- Needed: four a year, two to a robot, one at each hip; the same piece should serve left and right.
- Job: hold the free end of the hip's sideways-swing axis, opposite the motor that sets that axis.
- On the axis (the datum): a flanged ball bearing, 8 mm outside and 4 mm wide, with a 9.5 mm flange.
- Behind it: the flat 2 mm hip plate, with a 9 mm hole round the bearing's end and 2.4 mm holes for the screws; behind that, a flat bracket with three M2 threads, at 10 and 16.5 mm straight above the axis, and at 12.5 mm above and 7.5 mm inboard.
- The bracket's threads may lie a little off the motor's true axis, and the joint must not bind.
- Load: about 10 N in walking, in any direction across the axis, with shocks in falls.

A fixed bearing seat in the bracket would pass every folding error on to the joint. This small separate plate can settle first: the bearing centres it on the motor's axis, and only then are its screws tightened. The 2.4 mm holes round M2 screws give it 0.2 mm each way.

It is flat 2 mm 5052 sheet, laser-cut, with the seat reamed to 8.02 mm for retaining compound. A 12.5 mm disc leaves just over 2 mm of metal round the seat and backs the bearing's flange. A 7 mm stem carries two screws, and a lobe to one side takes the third, so the plate can't swing about the stem.

If all 10 N pushes sideways, the stem sees 10 N × 10 mm / 15.7 mm³ = 6 MPa at the first hole. The seat has a lead-in on both faces, so the piece can be turned over for the other hip.

The model, in CadQuery:

```python
"""Pivot arm. Carries the hip roll idler, which centres it on the servo's axis before its own screws go in."""

import cadquery as cq

THICK = 2
M2 = 2
CLEAR = {M2: 2.4}
BONDED = 0.02
SEAT_EDGE = 0.3
LEG_IDLER = dict(bore=3, d=8, wide=4, flange=9.5, flange_t=0.9, race=4.6, shim=6, shim_t=0.5)  # F693ZZ
PIVOT_ARM_SCREWS = [(0, 10), (0, 16.5), (-7.5, 12.5)]
PIVOT_DISC, PIVOT_STEM, PIVOT_LOBE = 12.5, 7, 8

half, top = PIVOT_STEM / 2, PIVOT_ARM_SCREWS[1][1] + PIVOT_STEM / 2
(x, z), lobe = PIVOT_ARM_SCREWS[2], PIVOT_LOBE / 2

stem = (
    cq.Workplane("XZ", origin=(0, THICK / 2, 0))
    .polyline([(half, 0), (half, top), (-half, top), (-half, z + lobe), (x - lobe, z + lobe), (x - lobe, z - lobe),
               (-half, z - lobe), (-half, 0)])
    .close()
    .extrude(THICK)
    .edges("|Y and >Z").fillet(2)
    .edges("|Y and <X").fillet(1.5)
    .edges("|Y")
    .edges(cq.selectors.BoxSelector((-half - 0.1, -THICK, z - lobe - 0.1), (-half + 0.1, THICK, z + lobe + 0.1)))
    .fillet(0.8)
)

arm = (
    cq.Workplane("XZ", origin=(0, THICK / 2, 0))
    .circle(PIVOT_DISC / 2)
    .extrude(THICK)
    .union(stem)
    .faces("<Y").workplane(origin=(0, 0, 0))
    .pushPoints(PIVOT_ARM_SCREWS)
    .hole(CLEAR[M2])
)

# A reamed seat through the sheet, with a lead-in from either side.
arm = (
    arm.faces("<Y").workplane(origin=(0, 0, 0))
    .hole(LEG_IDLER["d"] + BONDED)
    .edges("%CIRCLE")
    .edges(cq.selectors.RadiusNthSelector(-2))
    .chamfer(SEAT_EDGE)
)

result = arm
```
